On the side of a stepper motor, a housing must hold a board's tab and its header while someone plugs in the leads: 50 N push, 50 N pull. Datum: shaft axis, and z = 0 at the stator's rear face, z rearward.

- Metal end cover: side at x = 28, leaning inward 1° toward the rear. It has a dovetail notch 20.4 wide there, flanks 30°, wider inward to x = 26.1, 7.9 deep from z = 0. The stator closes the notch.
- Board: z 4.8 to 6.4. Neck 15.2 wide, tab x 30 to 36.1 and 25.6 wide, with 2.0 holes at (34.2, ±10.8).
- Header: on the board's front, x 28.1 to 35.9, 15.8 wide. Solder tails reach z = 8.5. The plug comes from the front.

Stay within x = 40 and don't pass z = 10.4, the cover's rear face. It mustn't rattle. Up to 100 °C, 50,000 a year.

The notch already locks the piece sideways and the stator shuts it in, so no screw is needed. I mould it in glass-filled PBT, parted at its mouth.

- **No rattle:** the dovetail key is 0.15 small on its flanks and 0.2 short. Small ribs bridge those gaps and crush by 0.1. Those on the flanks draw the holder onto two heel pads against the cover's side, and those on the end push it against the stator.
- **Push:** two ribs, 0.9 wide at y = ±10.8, stand behind the tab at z = 6.4.
- **Pull:** a 1.6 stud on each rib passes through the board and is staked from the mouth. 50 N on 4.0 mm² is 12 MPa.
- **Shell:** 31.6 × 9.9 × 10.4, with 1.1 walls and 2.2 ends. It reaches x = 37.9 and ends flush with the cover.
- **Window:** 16.8 wide, for the board's neck.

CAD program (build123d, mm):

```python
"""Connector holder. Its mouth lies in the stack's rear face, z = 0. The ribs on the dovetail's flanks draw it onto its heel pads, and those on the end push it against the stack."""

import math
from build123d import *

FRAME = 56
BODY_L = 75.8
SHEET = 0.5
STATOR_SHEETS = 110
STACK_L = STATOR_SHEETS * SHEET
BELL_L = (BODY_L - STACK_L) / 2
ROOM_AT = 26.1
ROOM_DEPTH = 7.9
DOVETAIL_W, DOVETAIL_ANGLE = 20.4, 30  # notch for the connector holder, at the bell's side
DRAFT_OUT = 1
DRAFT_IN = 3
LEAD_IN = 0.3
LINER_DRAFT = 0.5
RIM_H = 4.8
BOARD_T = 1.6
HOLDER_W, HOLDER_H, HOLDER_WALL, HOLDER_END, HOLDER_R = 31.6, 9.9, 1.1, 2.2, 0.8
GROOVE_AT, GROOVE_W, GROOVE_DEPTH = 34.6, 2.2, 0.9
WINDOW_W, FLANK_GAP, END_GAP = 16.8, 0.15, 0.2  # crush ribs bridge the gaps round the dovetail
CRUSH_D, CRUSH_AT, CRUSH_Y, CRUSH = 1.2, 27, 9.5, 0.1  # a rib on each flank and two on the end, drawn CRUSH into the bell
HEEL_Y, HEEL_W, HEEL_L = 13.2, 3, 9.6  # two pads that lie on the bell's drafted side
HOLDER_AT = FRAME / 2
LEDGE_Y, LEDGE_W = 10.8, 0.9  # two ribs behind the board's tab take the push of the plug
STUD_D = 1.6
STUD_AT = 34.2
STUD_BOSS = 1.8
ON_FLOOR = (Align.CENTER, Align.CENTER, Align.MIN)
OUTWARD = (Align.MIN, Align.CENTER)


def tan(degrees):
    return math.tan(math.radians(degrees))


STUD_SPOTS = [(STUD_AT, LEDGE_Y), (STUD_AT, -LEDGE_Y)]


def drafted(sketch, height, angle):
    """A sketch drawn out by height along z; it narrows by the draft angle on its way, or widens if that is negative."""
    with BuildPart() as prisms:
        for face in sketch.faces():
            with BuildPart() as prism:
                extrude(face, height, dir=(0, 0, 1))
                draft(prism.faces().filter_by(Axis.Z, reverse=True), Plane((0, 0, face.center().Z), z_dir=(0, 0, height)), angle)
    return prisms.part


def half_section(*points):
    """A profile of (radius, z) points, to revolve about z."""
    with BuildSketch(Plane.XZ) as section:
        Polygon(*points, align=None)
    return section.sketch


def dovetail(play):
    """The notch in the rear bell's side, wider toward the inside."""
    half = lambda x: DOVETAIL_W / 2 - play + (FRAME / 2 - x) * tan(DOVETAIL_ANGLE)
    inner, outer = ROOM_AT, FRAME / 2 + 0.6
    with BuildSketch() as notch:
        Polygon((inner, -half(inner)), (outer, -half(outer)), (outer, half(outer)), (inner, half(inner)), align=None)
    return notch.sketch


def stud(d, staked):
    """A stud through the board. It is moulded 1.5 d proud, with a point that guides the board, and a hot punch melts that into a head."""
    r, tip = d / 2, BOARD_T + 1.5 * d + LEAD_IN
    head = [(r, BOARD_T), (d, BOARD_T), (0.7 * d, BOARD_T + r), (0, BOARD_T + r)]
    point = [(r - tip * tan(LINER_DRAFT), tip - LEAD_IN), (r - LEAD_IN, tip), (0, tip)]
    with BuildPart() as part:
        revolve(half_section((0, 0), (r, 0), *(head if staked else point)), Axis.Z)
    return part.part


def holder_room():
    """The holder's inside: room for the board's tab and the header, a groove in each end wall, two ribs behind the tab, and the window to the motor."""
    with BuildSketch() as mouth:
        with Locations((HOLDER_AT + HOLDER_WALL, 0)):
            Rectangle(HOLDER_H - 2 * HOLDER_WALL, HOLDER_W - 2 * HOLDER_END, align=OUTWARD)
        with Locations((GROOVE_AT, 0)):
            Rectangle(GROOVE_W, HOLDER_W - 2 * (HOLDER_END - GROOVE_DEPTH))
        fillet(mouth.vertices(), 0.3)
    with BuildSketch() as window:
        with Locations((FRAME / 2, 0)):
            Rectangle(8, WINDOW_W)
    with BuildSketch(Plane.XY.offset(RIM_H + BOARD_T)) as ledges:
        with Locations((HOLDER_AT, LEDGE_Y), (HOLDER_AT, -LEDGE_Y)):
            Rectangle(HOLDER_H, LEDGE_W, align=OUTWARD)
        with Locations(*STUD_SPOTS):
            Circle(STUD_BOSS / 2)
    with BuildPart() as room:
        add(drafted(mouth.sketch, BELL_L - HOLDER_WALL, DRAFT_OUT))
        add(drafted(ledges.sketch, BELL_L, -DRAFT_OUT), mode=Mode.SUBTRACT)
        add(drafted(window.sketch, ROOM_DEPTH, DRAFT_OUT))
    return room.part


def heel_strips():
    """Two tapering strips along the holder's inner face; the heel pads are as wide as these."""
    with BuildSketch() as strips:
        with Locations((HOLDER_AT - 1, HEEL_Y), (HOLDER_AT - 1, -HEEL_Y)):
            Rectangle(4, HEEL_W)
    return drafted(strips.sketch, HEEL_L, DRAFT_IN)


def side_profile(width, *points):
    """A prism across the connector, from (x, z) points."""
    with BuildPart() as prism:
        extrude(half_section(*points), width / 2, both=True)
    return prism.part


staked = True

with BuildPart() as heels:
    add(side_profile(HOLDER_W, (HOLDER_AT, 0), (HOLDER_AT + 1, 0), (HOLDER_AT + 1, BELL_L), (HOLDER_AT - BELL_L * tan(DRAFT_OUT), BELL_L)))
    add(heel_strips(), mode=Mode.INTERSECT)
with BuildSketch() as key:
    add(dovetail(FLANK_GAP))
    rib_y = DOVETAIL_W / 2 + (FRAME / 2 - CRUSH_AT) * tan(DOVETAIL_ANGLE) - (CRUSH_D / 2 - CRUSH) * math.hypot(1, tan(DOVETAIL_ANGLE))
    with Locations((CRUSH_AT, rib_y), (CRUSH_AT, -rib_y)):
        RegularPolygon(CRUSH_D / 2, 6)
with BuildPart() as holder:
    with BuildSketch():
        with Locations((HOLDER_AT, 0)):
            RectangleRounded(HOLDER_H, HOLDER_W, HOLDER_R, align=OUTWARD)
    extrude(amount=BELL_L, taper=DRAFT_OUT)
    fillet(holder.edges().group_by(Axis.Z)[-1], HOLDER_R - 0.3)
    add(heels.part)
    add(drafted(key.sketch, ROOM_DEPTH - END_GAP, DRAFT_OUT))
    with Locations(*[(CRUSH_AT, y, ROOM_DEPTH - END_GAP) for y in (CRUSH_Y, -CRUSH_Y)]):
        Cone(CRUSH_D / 2, CRUSH_D / 4, END_GAP + CRUSH, align=ON_FLOOR)
    add(holder_room(), mode=Mode.SUBTRACT)
    with Locations(*[Location((x, y, RIM_H + BOARD_T), (180, 0, 0)) for x, y in STUD_SPOTS]):
        add(stud(STUD_D, staked))

result = holder.part
```
